When the robot bumps into something, its 4.5 kg battery wants to carry on. We need a stop for each end of the pack: 600 a year.

Datum: the top face of the bottom plate, at the end of the battery opening. The pack's end lies 2 mm inside that edge, and the pack must still drop straight out through the opening. A foam pad 25 mm wide, 20 mm high and 3 mm thick goes between, squeezed to 2 mm and centred 15 mm above the plate. Two M5 threads lie 14 mm outside the edge, 25 mm apart. The pack's plug recess starts 46 mm up; keep below it.

A bump at 0.7 m/s, taken up over 10 mm of rubber, gives 110 N on average and about 220 N at its peak, as rubber pushes back harder the further it is squeezed. The space is dry.

A plain folded angle is all that this asks: one leg behind the foam, one on the plate. It is cut by laser from 2 mm steel sheet, bent once and zinc-plated.

The upright leg's face stands flush with the opening's edge. That squeezes the foam to its 2 mm and lets the pack pass. The leg is 26 mm high, 1 mm above the foam, and leaves 20 mm free below the plug recess.

At 50 mm wide, the angle takes both screws, with 12.5 mm from each hole to the end. At the bump's peak the stress just above the bend is 220 × 11 / (50 × 2² / 6) = 73 N/mm². It is greatest in the foot, across the two holes: 220 × 14 / ((50 - 2 × 5.5) × 2² / 6) = 118 N/mm². DC01 sheet bears 140 N/mm² before it yields, so the angle needs no gusset. The foot reaches 24 mm out, which keeps 10 mm of metal beyond the holes' centres.

CAD program (build123d, mm):

```python
"""Battery angle."""

from build123d import *

CLEAR = {3: 3.4, 4: 4.5, 5: 5.5, 6: 6.6, 8: 9}
SHEET = 2
FOOT = 22
ANGLE_W = 50
ANGLE_H = 26
FOOT_SCREW = SHEET + FOOT / 2 + 1


def bent_strip(line, width, thick=SHEET):
    """A strip bent along its middle line (x, z), with an inside radius of one thickness."""
    with BuildPart() as strip:
        with BuildSketch(Plane.XZ):
            with BuildLine():
                FilletPolyline(*line, radius=1.5 * thick)
            trace(line_width=thick)
        extrude(amount=width / 2, both=True)
    return strip.part


ANGLE_LINE = [(SHEET / 2, ANGLE_H), (SHEET / 2, SHEET / 2), (SHEET + FOOT, SHEET / 2)]

with BuildPart() as angle:
    add(bent_strip(ANGLE_LINE, ANGLE_W))
    with Locations((FOOT_SCREW, ANGLE_W / 4), (FOOT_SCREW, -ANGLE_W / 4)):
        Hole(CLEAR[5] / 2)

result = angle.part
```
